Each top corner of a robot's screen carries a camera on one of these parts, so 400 are needed a year. The screen's flat back leans by 13° from upright. The datum is the line where the camera's level seat meets the plane of that back, 12 mm above the housing's top. M4 threads lie 34 and 72 mm down the back from this line, in pairs 24 mm apart.

The camera stands on a 38 × 24 mm rubber pad, 2 mm thick, and is clamped from below by a 1/4 inch screw, 28 mm behind the line. It pans about that screw by 15° each way and must stop there. For this its casing has a stud underneath, 8 mm in diameter and 4.5 mm long, 19 mm behind the screw. A guest may shove the lens backward with 50 N, 43 mm above the seat.

A single fold does the job: a level shelf and a leg down the screen's back, bent to 13° off square so the camera stands level. It is laser-cut from 3 mm mild steel, 44 mm wide, and powder coated black.

The shelf is 58 mm deep. It has a 6.6 mm hole for the clamp screw and behind it a curved slot, 8.6 mm wide, on a 19 mm radius. The stud dips 2.5 mm into the slot, and the slot's ends stop the pan at 15°, which protects the camera's lead.

The leg is 82 mm long, with four 4.5 mm holes. The shove is worst at its upper screws: 50 N × 76 mm = 3.8 N m on the 35 mm left between the holes, or 72 MPa. That is under a third of the yield.

The same piece serves both corners, as it is symmetrical; a camera without a stud leaves the slot empty.

The four free corners are rounded to 8 mm, and the edges are deburred ahead of the powder coat. Left square, the shelf's two would stand out behind the camera, 1.27 m above the floor, where they could cut a hand or a child's face.

CAD program (build123d, mm):

```python
"""Camera bracket, drawn upside down: the origin is the middle of the line where the seat meets the plane of the screen's back, x points forward and z down."""

import math
from build123d import *

SIDES = (-1, 1)
RIGHT = (1, 0, 0)


def aim(at, way):
    """A place whose z axis points the given way."""
    return Plane(origin=at, z_dir=way).location


def polar(radius, angle):
    return (radius * math.cos(math.radians(angle)), radius * math.sin(math.radians(angle)))


CLEAR = {3: 3.4, 4: 4.5, 5: 5.5, 6: 6.6, 8: 9}  # clearance holes
SCREEN_LEAN = 13
BRACKET_W, BRACKET_T, BRACKET_SHELF, BRACKET_LEG, BRACKET_FIX, PIVOT_BACK = 44, 3, 58, 82, 12, 28
BRACKET_ROWS = (34, 72)
BRACKET_R = 8  # free corners, within reach of hands and faces
PAN = 15
PAN_STUD = (8, 4.5)
PAN_STUD_R = 19


def rounded(points):
    """A polygon from (x, y) and (x, y, corner radius) points."""
    turning = sum(a[0] * b[1] - a[1] * b[0] for a, b in zip(points, points[1:] + points[:1]))
    with BuildSketch() as shape:
        Polygon(*[p[:2] for p in (points if turning > 0 else points[::-1])], align=None)
        for x, y, radius in (p for p in points if len(p) > 2):
            fillet(shape.vertices().sort_by_distance((x, y, 0))[0], radius)
    return shape.sketch


def bent(line, thickness, radius):
    """The section of a folded sheet, in the xz plane, from its outside line, which turns left at each bend."""
    ways = [(Vector(b) - Vector(a)).normalized() for a, b in zip(line, line[1:])]
    lefts = [Vector(-w.Y, w.X) for w in (ways[0], *ways, ways[-1])]
    inner = [Vector(p) + (a + b) * (thickness / (1 + a.dot(b))) for p, a, b in zip(line, lefts, lefts[1:])]
    inner = [(p.X, p.Y) for p in reversed(inner)]
    return Plane.XZ * rounded([line[0], *[(*p, radius + thickness) for p in line[1:-1]], line[-1], inner[0], *[(*p, radius) for p in inner[1:-1]], inner[-1]])


def bracket_holes():
    """The tripod screw's hole and the pan stop's slot, on the bracket's shelf."""
    play = 0.3
    swing = PAN - math.degrees(play / PAN_STUD_R)
    with BuildSketch() as holes:
        with BuildLine(mode=Mode.PRIVATE) as path:
            CenterArc((-PIVOT_BACK, 0), PAN_STUD_R, 180 - swing, 2 * swing)
        SlotArc(path.line.edge(), PAN_STUD[0] + 2 * play)
        with Locations((-PIVOT_BACK, 0)):
            Circle(CLEAR[6] / 2)
    return holes.sketch


with BuildPart() as bracket:
    extrude(bent([(-BRACKET_SHELF, 0), (0, 0), polar(BRACKET_LEG, 90 - SCREEN_LEAN)], BRACKET_T, BRACKET_T), amount=BRACKET_W / 2, both=True)
    fillet(bracket.edges().group_by(SortBy.LENGTH)[0], BRACKET_R)  # the shortest edges run through the sheet at its four free corners
    extrude(bracket_holes(), amount=BRACKET_T, both=True, mode=Mode.SUBTRACT)
    with Locations(*[Rot(0, SCREEN_LEAN, 0) * aim((0, s * BRACKET_FIX, row), RIGHT) for row in BRACKET_ROWS for s in SIDES]):
        Cylinder(CLEAR[4] / 2, 3 * BRACKET_T, mode=Mode.SUBTRACT)

result = bracket.part
```
